Four identical walls close the pedestal under a heavy robot arm. They stand between a foot plate and a top plate 1,428 mm apart, and follow the top plate's outline: a 1,000 mm square with its corners bevelled by 135 mm. A 12 mm upright rib meets the middle of each wall from inside. By its weight the stretched arm puts about 15.5 kNm of tilting moment on the top, which may tilt by no more than 0.03 mrad under it; starts and stops add up to 9.8 kNm of twist. Water and stone slurry run down the outside. We need 400 walls a year.

Stiffness sets the thickness. Four walls of 10 mm form a box with a second moment of about 5.6 × 10⁹ mm⁴, so 15.5 kNm tilts the top by 0.019 mrad. At 5 mm it would be 0.037 mrad, which is too much. Stress is only a few MPa, so plain S235 will do.

Each wall is laser-cut and gets two 45° bends, so that it carries half a bevel at each edge. Neighbours meet in the middle of the bevel. The box then has four upright seams; separate bevel strips would make eight. The flat between the bends is about 709 mm wide outside, the blank stands 1,428 mm high, and the inner bend radius is 15 mm. Bending 10 mm plate can put an edge about 1 mm out, so with only 0.1 mm left at each seam four walls might not close without forcing. Each edge therefore stops 1 mm short of the seam line, and the weld fills a gap of about 2 mm. There are no holes. Paint follows after welding.

The model, in build123d:

```python
"""Pedestal side. It is drawn lying on its outer face, at z = 0: its height runs along y, from the middle, and +z points into the pedestal."""

import math
from collections import namedtuple
from build123d import *

WELD_STOCK = 3  # milled off a plate once it is welded in
LEAD_IN = 0.8
PITCH = {3: 0.5, 4: 0.7, 5: 0.8, 6: 1, 8: 1.25, 10: 1.5, 12: 1.75, 16: 2, 18: 1.5, 20: 2.5, 24: 3}
DRILL_POINTS = {"drill": 0.36, "drill-ream": 0.6}  # height over radius
FLOOR_T = 30
PEDESTAL_WIDTH, PEDESTAL_BEVEL, PEDESTAL_T, PEDESTAL_TOP = 1000, 135, 10, 1520
PEDESTAL_FOOT_T = 25
SEAM_ROOM = 1  # from each edge to the seam line, as bending can put an edge so far out
PEDESTAL_TOP_T = 40 - WELD_STOCK
PEDESTAL_HEIGHT = PEDESTAL_TOP - PEDESTAL_TOP_T - PEDESTAL_FOOT_T - FLOOR_T
CUT = Mode.SUBTRACT
CENTRE = ((0, 0),)
Seat = namedtuple("Seat", "name at d depth over cored keep fit spots", defaults=(0, 0, 0, 0, False, CENTRE))
Flat = namedtuple("Flat", "name at length width radius depth over", defaults=(0, 0))


def outline(points):
    """A face through corners (u, v) or (u, v, radius); a list among them is a smooth curve."""
    runs = [p if isinstance(p, list) else [p[:2]] for p in points]
    edges = [Edge.make_spline([Vector(p) for p in run]) for run in runs if len(run) > 1]
    edges += [Edge.make_line(a[-1], b[0]) for a, b in zip(runs, runs[1:] + runs[:1])]
    face = Face(Wire.combine(edges)[0])
    for u, v, radius in (p for p in points if isinstance(p, tuple) and len(p) == 3):
        face = face.fillet_2d(radius, [face.vertices().sort_by_distance((u, v, 0))[0]])
    return face


def prism(face, z0, z1, at=Plane.XY, mode=Mode.ADD):
    return extrude(at.offset(z0) * face, z1 - z0, dir=at.z_dir, mode=mode)


def rods(d, z0, z1, at=Plane.XY, spots=CENTRE, mode=Mode.ADD):
    add([Solid.make_cylinder(d / 2, z1 - z0, Plane(at.location * Pos(u, v, z0))) for u, v in spots], mode=mode)


def oblong(length, width, radius=0, u=0, v=0):
    with BuildSketch() as sketch:
        with Locations((u, v)):
            if 2 * radius == width:
                SlotOverall(length, width)
            elif radius:
                RectangleRounded(length, width, radius)
            else:
                Rectangle(length, width)
    return sketch.face()


def cutter(feature):
    """The half section of a round feature."""
    r, depth = feature.d / 2, feature.depth
    if isinstance(feature, Seat):
        k, top = feature.keep / 2, feature.over
        wall = [(r, -LEAD_IN), (r + LEAD_IN, 0)] if feature.fit and not k else [(r, top)]
        spigot = [(k - LEAD_IN, 0), (k, -LEAD_IN)] if feature.fit and k else [(k, top)]
        return [(k, -depth), (r, -depth), *wall, *spigot]
    if feature.through or feature.kind == "spot":
        return [(0, 0), (0, -depth), (r, -depth), (r, 0)]
    if feature.kind in DRILL_POINTS:
        return [(0, 0), (0, -depth - DRILL_POINTS[feature.kind] * r), (r, -depth), (r, 0)]
    core, beyond = (r - PITCH[feature.d] / 2, 3 * PITCH[feature.d]) if feature.kind == "tap" else (r - 0.15, 2)
    return [(0, 0), (0, -depth - beyond - 0.36 * core), (core, -depth - beyond), (core, -depth), (r, -depth), (r, 0)]


def machine(features):
    """Cuts faces, seats and holes into the part that is being built."""
    for feature in features:
        if isinstance(feature, Flat):
            prism(oblong(feature.length, feature.width, feature.radius), -feature.depth, feature.over, feature.at, CUT)
        else:
            tool = Solid.revolve(Plane.XZ * outline(cutter(feature)), 360, Axis.Z)
            add([feature.at.location * Pos(u, v) * tool for u, v in feature.spots], mode=CUT, clean=False)


Strip = namedtuple("Strip", "corners width t radius holes", defaults=((),))


def side_panel(width, bevel, t, height, holes=()):
    """One side of a bevelled square, with half a bevel at each edge."""
    corner, leg = width / 2 - bevel - t * math.tan(math.pi / 8), (bevel / math.sqrt(2) - t * math.tan(math.pi / 8) - SEAM_ROOM) / math.sqrt(2)
    return Strip([(-corner - leg, t + leg), (-corner, t), (corner, t), (corner + leg, t + leg)], height, t, 1.5 * t, [(1, corner + x, y, d) for x, y, d in holes])


PEDESTAL_SIDE = side_panel(PEDESTAL_WIDTH, PEDESTAL_BEVEL, PEDESTAL_T, PEDESTAL_HEIGHT)
strip = PEDESTAL_SIDE
cuts = ()

points = [Vector(p) for p in strip.corners]
ways = [(b - a).normalized() for a, b in zip(points, points[1:])]
outs = [Vector(way.Y, -way.X) for way in ways]
outer = [p + (a + b) * (strip.t / (1 + a.dot(b))) for p, a, b in zip(points, outs[:1] + outs, outs + outs[-1:])]

def rounded(line, radius):
    return [(p.X, p.Y, radius) if 0 < k < len(line) - 1 else (p.X, p.Y) for k, p in enumerate(line)]

with BuildPart() as piece:
    prism(outline(rounded(points, strip.radius) + rounded(outer[::-1], strip.radius + strip.t)), -strip.width / 2, strip.width / 2, Plane.XZ)
    for leg, along, y, d in strip.holes:
        at = points[leg] + ways[leg] * along
        rods(d, -1, strip.t + 1, Plane((at.X, y, at.Y), z_dir=(outs[leg].X, 0, outs[leg].Y)), mode=CUT)
    machine(cuts)

result = piece.part
```
